Needed: 20,000 hubs a year for a classroom car whose wheels children pull off and push back on. Distances run inward from the tip of the drive shaft. At its tip the shaft is 5.4 mm thick with two flats 3.7 mm apart; both sizes grow toward the gearbox, by 0.5° of draft on each side. The gearbox's face lies 8.2 mm in, and the edge of the chassis plate, beside the tyre, 7 mm in. Bolt heads rise to 6.6 mm from the tip, at radii of 19.5 to 25 mm. The rubber tyre is 26 mm wide and 65 mm across. Its beads measure 46 mm inside and want 4% of stretch, with room beside them for flanges of 1.3 mm up to 51 mm across. The hub carries 6.7 N and 0.085 N m at stall.

I mould the hub in ABS, which is tough and holds its size for a push fit. The tyre sits on a 48 mm seat between 51 mm flanges, and two slides in the mould form that groove.

The socket is 7.8 mm deep and stands 3 mm out of the rim. That puts the rim's inner face 4.8 mm from the shaft's tip, 1.8 mm clear of the bolt heads, while the socket stays 0.4 mm off the gearbox.

A tight fit on the whole flats would vary too much from one moulding to the next. The flats have 0.2 mm of play instead, and four ribs 0.5 mm wide grip with 0.08 mm of interference. I estimate 50 to 70 N to pull a wheel off, still to be tested.

Five dished spokes 3 mm thick, each with a thin rib behind, join the centre to the rim. The centre is a cup, so that no thick lump sinks.

The model, in build123d:

```python
"""Wheel hub. The rim's inner face lies on z = 0 and z points outward, away from the gearbox; the shaft's tip comes to z = 4.8."""

import math
from build123d import *

TYRE_D = 65
WHEEL_W = 26
RIM_D = 51  # over the flanges
RIM_SEAT_D = 48
RIM_BORE_D = 44.4
RIM_FLANGE = 1.3
SPOKES = 5
SPOKE_T = 3
SPOKE_ROOT_R = 10  # where two spokes meet
SPOKE_TIP_W = 4.5
SPOKE_FACE = (25, 22)  # height of the dished face at the cup and at the rim
CUP_D = 15
CUP_DEPTH = 5
CUP_WALL = 1.8
SOCKET_D = 9
SOCKET_OUT = 3  # beyond the rim's inner face; the rim then runs 1.8 from the motor bolts, and the tyre 2.2 from the plate
SOCKET_DEPTH = 7.8
SOCKET_PLAY = (0.04, 0.2)  # over the shaft's round lands and over its flats
SOCKET_RIB_PITCH, SOCKET_RIB_W = 2.4, 0.5  # two ribs bear on each flat
SOCKET_GRIP = 0.08  # press fit of the ribs: the wheel pulls off with 50 to 70 N
SHAFT_D = 5.4
SHAFT_FLATS = 3.7


def tan(degrees):
    return math.tan(math.radians(degrees))


def polar(radius, degrees):
    return radius * math.cos(math.radians(degrees)), radius * math.sin(math.radians(degrees))


def boss(diameter, height, draft=0.5):
    """A drafted round boss on z = 0; the diameter is that of its free end."""
    return Solid.make_cone(diameter / 2 + height * tan(draft), diameter / 2, height)


def flatted(diameter, flats):
    with BuildSketch() as section:
        Circle(diameter / 2)
        Rectangle(diameter + 1, flats, mode=Mode.INTERSECT)
    return section.sketch


def socket_section(grow):
    """Takes the TT shaft, 5.4 with two flats 3.7 apart; grow widens it all round, for draft and lead-in."""
    with BuildSketch() as section:
        add(flatted(SHAFT_D + SOCKET_PLAY[0] + 2 * grow, SHAFT_FLATS + SOCKET_PLAY[1] + 2 * grow))
        with GridLocations(SOCKET_RIB_PITCH, SHAFT_FLATS - SOCKET_GRIP + 2 * grow + 1, 2, 2):
            Rectangle(SOCKET_RIB_W - min(2 * grow, 0.2), 1, mode=Mode.SUBTRACT)
    return section.sketch


def spoke_window(grow):
    """The opening between two spokes, along +x."""
    outer, half = RIM_D / 2, 180 / SPOKES
    corner = polar(outer, half - math.degrees(math.asin(SPOKE_TIP_W / 2 / outer)))
    with BuildSketch() as window:
        Polygon((SPOKE_ROOT_R - grow, 0), (corner[0] - grow, -corner[1]), (TYRE_D / 2, -corner[1]), (TYRE_D / 2, corner[1]), (corner[0] - grow, corner[1]), align=None)
        fillet(window.vertices().sort_by(Axis.X)[0], 3.5)
    return window.sketch


seat, bore, cup = RIM_SEAT_D / 2, RIM_BORE_D / 2, CUP_D / 2
high, low = SPOKE_FACE
floor, wall = high - CUP_DEPTH, CUP_WALL
with BuildPart() as window:
    for z, grow in ((low - SPOKE_T - 1, 0), (high + 1, 0.6)):
        with BuildSketch(Plane.XY.offset(z)):
            add(spoke_window(grow))
    loft()
with BuildPart() as rib:  # behind each spoke
    with BuildSketch(Plane.YZ.offset(3.5)):
        Polygon((-0.5, 5), (0.5, 5), (0.75, high - 2), (-0.75, high - 2), align=None)
    extrude(amount=bore - 3.2)
    with BuildSketch(Plane.XZ):
        Polygon((3, 5), (bore + 1, low - SPOKE_T - 2), (bore + 1, low - 1), (cup + 1, high - 2.5), (cup + 1, floor - 1), (3, floor - 1), align=None)
    extrude(amount=2, both=True, mode=Mode.INTERSECT)
with BuildPart() as socket:
    draft = SOCKET_DEPTH * tan(0.5)
    for z, grow in ((0, draft + 0.4), (0.6, draft), (SOCKET_DEPTH, 0)):
        with BuildSketch(Plane.XY.offset(z - SOCKET_OUT)):
            add(socket_section(grow))
    loft(ruled=True)
with BuildPart() as hub:
    with BuildSketch(Plane.XZ) as dish:  # socket, centre cup and dished spokes
        Polygon((0, -SOCKET_OUT), (SOCKET_D / 2, -SOCKET_OUT), (SOCKET_D / 2 + 0.3, floor - wall), (cup + wall - 0.3, floor - wall), (cup + wall, high - SPOKE_T), (seat - 0.8, low - SPOKE_T),
                (seat - 0.8, low), (cup + wall, high), (cup, high), (cup - 0.4, floor), (0, floor), align=None)
        fillet(dish.vertices().filter_by(lambda v: cup - 0.5 < v.X < cup + 0.1), 0.7)
    revolve(axis=Axis.Z)
    with PolarLocations(0, SPOKES, 180 / SPOKES):
        add(window.part, mode=Mode.SUBTRACT)
    with BuildSketch(Plane.XZ):  # rim, with a stepped lip
        Polygon((bore + 0.4, 0), (RIM_D / 2, 0), (RIM_D / 2, RIM_FLANGE - 0.1), (seat, RIM_FLANGE), (seat, WHEEL_W - RIM_FLANGE), (RIM_D / 2, WHEEL_W - RIM_FLANGE + 0.1), (RIM_D / 2, WHEEL_W - 0.3),
                (RIM_D / 2 - 0.3, WHEEL_W), (seat - 0.4, WHEEL_W), (seat - 0.6, WHEEL_W - 1), (bore + 0.2, WHEEL_W - 1.4), (bore, low - SPOKE_T), align=None)
    revolve(axis=Axis.Z)
    with PolarLocations(0, SPOKES):
        add(rib.part)
    add(socket.part, mode=Mode.SUBTRACT)
    with Locations((0, 0, SOCKET_DEPTH - SOCKET_OUT)):
        add(boss(3.1, floor - wall - SOCKET_DEPTH + SOCKET_OUT), mode=Mode.SUBTRACT)  # cored beyond the shaft's end

result = hub.part
```
